In two wrist joints of a robot, this ring clamps the outer ring of a crossed roller bearing into an aluminium gear case and holds a 40 × 50 × 4 mm lip seal in front of it. Taking the bearing's front face as datum, the outer ring is 60 mm across and stands 2 mm proud of the case, whose face is 74 mm across with six M3 threads on a 67 mm circle; the bearing may be 0.1 mm narrow. A 40 mm shaft turns in the seal, another turning part begins 7 mm in front of the datum, the joint tilts the bearing with up to 107 N m, and 1,600 rings are needed each year.

The screws must press on the bearing, not on the case. I therefore let the sleeve's skirt reach back only 1.75 mm over the 2 mm of bearing that stands proud. The 0.25 mm gap stays open even with a bearing 0.1 mm narrow.

Tilting of 107 N m loads the worst screw with at most 2 × 107 / (6 × 0.0335) = 1065 N, or 212 MPa in an M3, which suits a high-strength screw. Aluminium 6061 is ample for the ring, and turning from tube wastes little.

The seal sits in a 50 mm bore against a 1.5 mm lip, which makes the sleeve 5.5 mm high and leaves 1.5 mm to the turning part in front. The flange steps down to 2.5 mm above the datum outside a 61 mm neck, so that the 3 mm screw heads end flush with the sleeve's front. A bore of 60.04 mm centres the sleeve on the bearing.

The part in build123d (millimetres):

```python
"""Fixed sleeve 3510. Clamps the bearing's outer ring and holds the second seal. z = 0 is the bearing's front"""

import math
from dataclasses import dataclass, replace
from build123d import *

SLIP = 0.04  # play of a pilot, here added to the sleeve's bore
LEAD = 0.5  # lead-in chamfer
DOWEL_PLAY = 0.02  # E7, from a stock reamer, in the pieces that slide onto a pair of pressed dowels
PITCH = {2.5: 0.45, 3: 0.5, 4: 0.7, 5: 0.8, 6: 1, 8: 1.25, 10: 1.5, 12: 1.75}
TAP_LEAD = 2  # pitches of thread beyond a screw's tip
CLEAR = {2.5: 2.7, 3: 3.4, 4: 4.5, 5: 5.5, 6: 6.6, 8: 9, 10: 11, 12: 14}
COUNTERBORE = {2.5: 5, 3: 6, 4: 7.5, 5: 9, 6: 10.5}
BEARINGS = {"6808": (40, 52, 7), "6807": (35, 47, 7), "6806": (30, 42, 7), "6805": (25, 37, 7), "6804": (20, 32, 7), "6803": (17, 26, 5),
            "6202": (15, 35, 11), "6201": (12, 32, 10), "698": (8, 19, 6), "6902": (15, 28, 7), "6901": (12, 24, 6), "688": (8, 16, 5)}


@dataclass(frozen=True)
class PulleySeat:
    """A key drives the pulley, and a screw in the shaft's end clamps its hub against the front bearing."""

    key: tuple  # DIN 6885 A: width and height, length, depth in the shaft, depth in the hub
    screw: tuple  # thread, length
    washer: tuple  # bore, outside, thickness
    hub: float

    @property
    def recess(self):
        return self.screw[0] + self.washer[2]

    @property
    def thread_depth(self):
        return self.screw[1] - self.washer[2] - DRAW + TAP_LEAD * PITCH[self.screw[0]]


@dataclass(frozen=True)
class PowerSocket:
    plug: str
    amps: float  # a contact
    slot: float  # in the motor's frame
    out: float  # of the frame
    room: tuple  # for the plug: width, depth


@dataclass(frozen=True)
class Motor:
    """z = 0 is the mounting face, and the shaft points to +z."""

    name: str
    frame: float
    stator: float
    rotor: tuple  # outside, bore
    stack: float  # stator length with its end turns
    bearings: tuple  # front, rear
    seat: PulleySeat
    socket: PowerSocket
    pilot: float
    bolts: tuple  # thread, bolt circle
    brake: float  # length
    torque: float  # N m, rated
    holding: float  # N m, brake
    amps: float
    grams: tuple  # stator, rotor, brake
    teeth: tuple  # motor pulley, input shaft
    pitch: int  # of the GT3 belt
    belt: tuple  # length, width
    offset: float  # from the joint's axis
    adapter: float  # radius of the adapter round the joint's axis
    channel: float  # width of the belt channel
    feet: tuple  # thread, x and y of the adapter's screws
    dowel: float
    bridge: tuple  # the arc that parts the adapter's bridge from the motor plate: x, radius
    clamps: tuple  # x and y of the motor plate's two screws

    @property
    def wall(self):
        return BEARINGS[self.bearings[0]][2] + FRONT_LIP

    @property
    def shield(self):
        return BEARINGS[self.bearings[1]][2] + SHIELD_FLANGE

    @property
    def stator_end(self):
        return -self.wall - COIL_GAP - self.stack

    @property
    def shield_end(self):
        return self.stator_end - COIL_GAP - self.shield

    @property
    def frame_end(self):
        return self.shield_end + SHIELD_FLANGE

    @property
    def radial_z(self):
        return self.frame_end + BEARINGS[self.bearings[1]][2] / 2

    @property
    def journal(self):
        return BEARINGS[self.bearings[0]][0]

    @property
    def shaft_end(self):
        return self.journal - 1

    @property
    def pulley_end(self):
        return self.lift - 1

    @property
    def washer_z(self):
        return self.pulley_end - self.seat.recess

    @property
    def brake_circle(self):
        return self.frame - 11

    @property
    def brake_pilot(self):
        return BEARINGS[self.bearings[1]][1] - 2 * BEARING_SHOULDER

    @property
    def dowel_slip(self):
        return self.dowel + DOWEL_PLAY

    @property
    def belt_room(self):
        return self.belt[1] + 4

    @property
    def adapter_height(self):
        return self.belt_room + ROOF

    @property
    def lift(self):
        """From the mounting face to the joint plate."""
        return self.belt_room + MOTOR_PLATE

    def tip_radius(self, wheel):
        return self.teeth[wheel] * self.pitch / (2 * math.pi) - TEETH[self.pitch][0]


SHIELD_FLANGE = 3
FRONT_LIP = 2  # of the frame, before its bearing
DRAW = 0.5  # the shaft's tip and journal end so far short, so that the screw clamps the pulley
COIL_GAP = 2
ROOF = 8.5  # of the motor adapter
MOTOR_PLATE = 9
BEARING_SHOULDER = 1.25
MINI_FIT = PowerSocket("Mini-Fit 2x2", amps=13, slot=12, out=7, room=(9.9, 9.2))  # with high-current contacts
TEETH = {5: (0.57, 3.3, 1.95, 0.5, 1.9), 3: (0.38, 2, 1.15, 0.25, 1.2)}  # 5MGT and 3MGT: pitch line over the tips, groove width and depth, tip radius, belt back
SEAT_11 = PulleySeat(key=(4, 16, 2.5, 1.8), screw=(4, 10), washer=(4.3, 14, 2), hub=20)
MOTOR_400 = Motor(name="400 W", frame=60, stator=54, rotor=(32, 16.5), stack=48, bearings=("6201", "6901"), seat=SEAT_11, socket=MINI_FIT, pilot=28, bolts=(4, 44), brake=25, torque=1.27, holding=1.5, amps=2.5, grams=(480, 175, 310),
                  teeth=(18, 27), pitch=5, belt=(205, 15), offset=45.7, adapter=46, channel=50, feet=(5, 14, 33), dowel=4, bridge=(24.5, 130), clamps=(29, 32))


@dataclass(frozen=True)
class SensorBoard:
    outside: float
    bore: float
    circle: float  # of its two screws, and of the dowels in the sensor's hub


@dataclass(frozen=True)
class Sensor:
    """Hub, four slender spokes and rim; with the link's web behind it."""

    rim: tuple  # outside, inside
    hub: float
    thick: float
    spoke: tuple  # width, how far it runs on into the rim between two slots
    corner: float  # of the windows
    rim_bolts: tuple  # thread, circle, count, first angle
    web: tuple  # thickness, opening
    board: SensorBoard
    from_gear: bool = False  # the rim's screws go in from the gear's side, into threads of the web

    @property
    def slot_end(self):
        """Its centre, along and across the spoke."""
        return self.rim[1] / 2 + self.spoke[1] - self.corner, self.spoke[0] / 2 + self.corner

    @property
    def pad(self):
        return self.rim_bolts[1] + COUNTERBORE[self.rim_bolts[0]]


LARGE_BOARD = SensorBoard(68, 30, 48)
SENSOR_132 = Sensor(rim=(132, 106), hub=72, thick=18, spoke=(8, 3), corner=3, rim_bolts=(6, 119, 12, 15), web=(10, 100), board=LARGE_BOARD)
SENSOR_97 = Sensor(rim=(97, 76), hub=55, thick=14.5, spoke=(6, 3.5), corner=2, rim_bolts=(5, 86, 12, 15), web=(10, 74), board=LARGE_BOARD)
SPIGOT = 1.5  # height of a pilot
REGISTER = 2  # depth of a pilot's recess


@dataclass(frozen=True)
class Roller:
    """Crossed roller bearing of the RB series with its own seals; the lip seal in the fixed sleeve is the second."""

    bore: float
    outside: float
    width: float
    pitch: float
    static: float  # kN
    grams: float
    seal: tuple  # shaft, bore, width
    screws: tuple  # of the fixed sleeve: thread, count
    nip: float  # gap between output hub and intermediate ring before the screws draw it shut, which clamps the inner ring with 30 to 60 kN

    @property
    def name(self):
        return f"{self.bore}{self.width}"

    @property
    def bolts(self):
        thread, count = self.screws
        return thread, self.outside + 2 * thread + 1, count, 0

    @property
    def case(self):
        return 2 * self.bolts[1] - self.outside

    @property
    def sleeve(self):
        return self.seal[2] + SEAL_STOP

    @property
    def ring(self):
        return self.sleeve + 1.5


RB_9016 = Roller(90, 130, 16, pitch=108, static=45.3, grams=750, seal=(100, 120, 8), screws=(4, 12), nip=0.2)
RB_6013 = Roller(60, 90, 13, pitch=74, static=24.3, grams=300, seal=(65, 80, 8), screws=(4, 8), nip=0.12)
RB_3510 = Roller(35, 60, 10, pitch=46.5, static=9.1, grams=130, seal=(40, 50, 4), screws=(3, 6), nip=0.08)
SEAL_STOP = 1.5
SLEEVE_GAP = 0.25  # between fixed sleeve and gear case, so that the screws press the outer ring, which may be 0.1 narrow
FLUTES = (72.5, range(15, 360, 30), 5)  # in the case and sleeve of J1, which overhang its plate's screws: radius, angles, half-width


@dataclass(frozen=True)
class Circlip:
    """DIN 471 ring before a wave generator, which the loaded gear draws into its cup."""

    groove: tuple  # diameter, width
    thick: float
    back: float  # radial width
    lug: tuple  # radial width, hole
    nose: float  # of the input shaft, beyond the wave generator


CIRCLIPS = {  # by shaft
    40: Circlip(groove=(37.5, 1.85), thick=1.75, back=4.4, lug=(6, 2.5), nose=6),
    36: Circlip(groove=(34, 1.85), thick=1.75, back=4, lug=(5.6, 2.5), nose=6),
    26: Circlip(groove=(24.9, 1.3), thick=1.2, back=3.1, lug=(4.5, 2), nose=4.5),
    22: Circlip(groove=(21, 1.3), thick=1.2, back=2.8, lug=(4.2, 2), nose=4.5),
}


@dataclass(frozen=True)
class Gear:
    """Cup-type component set in a case of the maker's, with its bearing and sensor. z = 0 is the joint plate's outer face, and the output points to +z."""

    name: str
    ratio: int
    outside: float
    spline: float  # width of the circular spline
    cup: tuple  # diameter, length
    bolts: tuple  # of the circular spline: thread, circle, count, first angle
    bolt_length: float
    hub_bolts: tuple  # from inside the cup, through output hub and intermediate ring, into the sensor
    pilot: float  # of the sensor
    bearings: tuple  # of the input shaft: front, rear
    seals: tuple  # inside and outside the input shaft, each: shaft, bore, width
    tube: tuple  # cable guide: outside, inside
    torque: tuple  # N m: rated, start and stop
    grams: tuple  # circular spline, flexspline, wave generator
    motor: Motor
    roller: Roller
    sensor: Sensor
    collar: float = 4  # of the output hub, between the cup and the bearing

    @property
    def spline_end(self):
        return self.spline - SPIGOT

    @property
    def cam_end(self):
        return self.spline_end + REGISTER

    @property
    def cam_bore(self):
        return self.seals[1][0] - 2

    @property
    def circlip(self):
        return CIRCLIPS[self.cam_bore]

    @property
    def shaft_end(self):
        return self.cam_end + self.circlip.nose

    @property
    def pulley_bore(self):
        return BEARINGS[self.bearings[1]][0] + 2

    @property
    def length(self):
        """To the front of the crossed roller bearing."""
        return self.cup[1] + self.collar + self.roller.width

    @property
    def face(self):
        """Where the next link is bolted on."""
        return self.length + self.roller.ring + self.sensor.thick

    @property
    def web_back(self):
        return self.face + self.sensor.web[0]

    @property
    def back(self):
        """The top of the adapter's bridge."""
        return -PLATE - self.motor.adapter_height

    @property
    def tube_start(self):
        return self.back + sum(LINER) + 0.2


PLATE_RIM = 10  # the edge of a joint plate that shows beside the seam
PLATE = PLATE_RIM + 2.5
LINER = (0.4, 0.8)  # wall, reach of its flares
GEAR_32 = Gear("32", 100, outside=110, spline=14, cup=(82, 36), bolts=(5, 100, 16, 11.25), bolt_length=30, hub_bolts=(8, 40, 8, 22.5), pilot=27, bearings=("6807", "6806"), seals=((24, 32, 4), (38, 48, 4)),
               tube=(24, 22), torque=(178, 433), grams=(430, 105, 405), motor=MOTOR_400, roller=RB_6013, sensor=SENSOR_97)
BASE_GEAR = replace(GEAR_32, roller=RB_9016, sensor=SENSOR_132)
ON_FLOOR = (Align.CENTER, Align.CENTER, Align.MIN)


def polar(radius, angle):
    return radius * math.cos(math.radians(angle)), radius * math.sin(math.radians(angle))


def spots(bolts):
    _, circle, count, first = bolts
    return [polar(circle / 2, first + k * 360 / count) for k in range(count)]


def chamfered(corners):
    """Points (radius, z) of a turned outline; a corner's third number is its chamfer."""
    points = []
    for k, (r, z, *size) in enumerate(corners):
        for other in (corners[k - 1], corners[(k + 1) % len(corners)]) if size else [None]:
            share = size[0] / math.dist((r, z), other[:2]) if size else 0
            points.append((r + share * (other[0] - r), z + share * (other[1] - z)) if size else (r, z))
    return points


def half_section(corners):
    with BuildSketch(Plane.XZ) as sketch:
        with BuildLine():
            Polyline(chamfered(corners), close=True)
        make_face()
    return sketch.sketch


def holes(points, diameter, start, end, plane=Plane.XY, mode=Mode.SUBTRACT):
    """Holes along the plane's z."""
    with Locations(plane.offset(min(start, end))), Locations(*points):
        Cylinder(diameter / 2, abs(end - start), align=ON_FLOOR, mode=mode)


def notches(radius, angles, half_width, length=30):
    """Round-ended slots that run outward from a bolt circle."""
    with BuildSketch() as sketch:
        for angle in angles:
            with Locations(polar(radius + length / 2, angle)):
                SlotCenterToCenter(length, 2 * half_width, rotation=angle)
    return sketch.sketch


def fixed_sleeve_section(roller):
    thread, circle, *_ = roller.bolts
    seat, neck, flange, outside = roller.seal[1] / 2, (circle - COUNTERBORE[thread]) / 2, roller.sleeve - thread, roller.case / 2
    register, skirt = (roller.outside + SLIP) / 2, SLEEVE_GAP - REGISTER
    return [(seat, roller.sleeve, LEAD), (neck, roller.sleeve, 0.3), (neck, flange), (outside, flange, 0.3), (outside, skirt, 0.3), (register, skirt, 0.3), (register, 0),
            (seat - 1, 0), (seat - 1, SEAL_STOP), (seat, SEAL_STOP)]


roller = RB_3510

with BuildPart() as sleeve:
    revolve(half_section(fixed_sleeve_section(roller)), Axis.Z)
    holes(spots(roller.bolts), CLEAR[roller.bolts[0]], -REGISTER, roller.sleeve)
    if roller is BASE_GEAR.roller:
        extrude(notches(*FLUTES), roller.sleeve, both=True, mode=Mode.SUBTRACT)

result = sleeve.part
```
